Three identical thrusters push a small lake vehicle, and one propeller must serve them all: 150 a year.

The drive ends in a 6.35 mm aluminium shank. Over its last 5 mm it has two flats, 4.7 mm apart, and in its end an M3 thread 8 mm deep. An M3 × 20 bolt with a 7 mm washer holds the propeller on. The step where the flats begin is the datum.

The motor gives 0.04 N m at 3,000 rpm, and 0.07 N m for a moment. I want about 6 N ahead from standstill, and useful thrust astern. Ahead is anticlockwise seen from behind the vehicle. Blades must stay within 30 mm of the axis, so that the floats shield them from the side. Expect fresh water, weed and the odd stone.

At 3,000 rpm the motor gives 12.6 W. A 52 mm disc needs about 7 W ideally for 6 N, so 60% efficiency will do, and the tips stay 4 mm inside the limit.

At 6 N the water passes the disc at √(6 / (2 × 1000 × 0.00212)) = 1.2 m/s. A pitch of 42 mm runs at 2.1 m/s, which leaves the blades an angle to bite with. There are three, left-handed for the given rotation. Their sections are plain slots with round ends, so they also work astern.

Twisted blades suit nylon powder printing, which needs no mould or supports, and PA12 bends rather than chips on a stone. The blades are 1.9 mm thick near the hub. With 2 N acting 12 mm out, the root sees 24 / 10.2 = 2.4 MPa.

The hub is 18 mm long and 10 mm across, narrowing to 8.5 mm at the bolt's end. Its socket copies the flatted shank with 0.5 mm of play, 5 mm deep, so the flats carry the torque and the bolt only holds. The bolt then reaches 6.5 mm into its thread.

The part in CadQuery (millimetres):

```python
"""Propeller."""

from math import atan, cos, degrees, pi, radians, sin
import cadquery as cq

ADAPTER_SHANK_D = 6.35
DOG_LENGTH = 5
DOG_FLATS = 4.7
DOG_PLAY = 0.5
PROP_BOLT = 3
HUB_D, HUB_END_D, HUB_LENGTH, BLADES, PROP_PITCH = 10, 8.5, 18, 3, 42
BLADE = [(2, 13.5, 2, 2), (6, 17, 1.9, 2.5), (10, 19, 1.8, 3), (14, 18.5, 1.6, 3), (18, 15.5, 1.5, 3), (22, 11, 1.3, 3), (26, 3.5, 1.1, 3)]


def polar(r, angle):
    return r * cos(radians(angle)), r * sin(radians(angle))


def blade():
    """Left-handed, with a straight trailing edge at the hub's end."""
    sections = []
    for r, chord, thick, behind in BLADE:
        slope = degrees(atan(PROP_PITCH / (2 * pi * r)))
        ahead, drop = polar(chord / 2, slope)
        reach = (chord - thick) / 2
        middle = cq.Wire.makePolygon([cq.Vector(-reach, 0, 0), cq.Vector(0, 0, 0), cq.Vector(reach, 0, 0)])
        slot = cq.Face.makeFromWires(middle.offset2D(thick / 2)[0]).clean()
        plane = cq.Plane((r, ahead - behind, HUB_LENGTH - 1.2 - drop), (0, 1, 0), (1, 0, 0))
        place = cq.Location(plane) * cq.Location((0, 0, 0), (0, 0, 1), -slope)
        sections.append(slot.moved(place).outerWire())
    return cq.Workplane(obj=cq.Solid.makeLoft(sections))


propeller = (
    cq.Workplane("XZ")
    .polyline([(0, 0), (HUB_D / 2, 0), (HUB_D / 2, HUB_LENGTH / 2), (HUB_END_D / 2, HUB_LENGTH), (0, HUB_LENGTH)])
    .close()
    .revolve(360, (0, 0), (0, 1))
)
one_blade = blade()
for i in range(BLADES):
    propeller = propeller.union(one_blade.rotate((0, 0, 0), (0, 0, 1), i * 360 / BLADES))

bolt_hole = cq.Workplane("XY").circle((PROP_BOLT + DOG_PLAY) / 2).extrude(HUB_LENGTH)
dog_socket = (
    cq.Workplane("XY")
    .circle((ADAPTER_SHANK_D + DOG_PLAY) / 2)
    .extrude(DOG_LENGTH)
    .intersect(cq.Workplane("XY").rect(DOG_FLATS + DOG_PLAY, HUB_D).extrude(DOG_LENGTH))
)

result = propeller.cut(bolt_hole).cut(dog_socket)
```
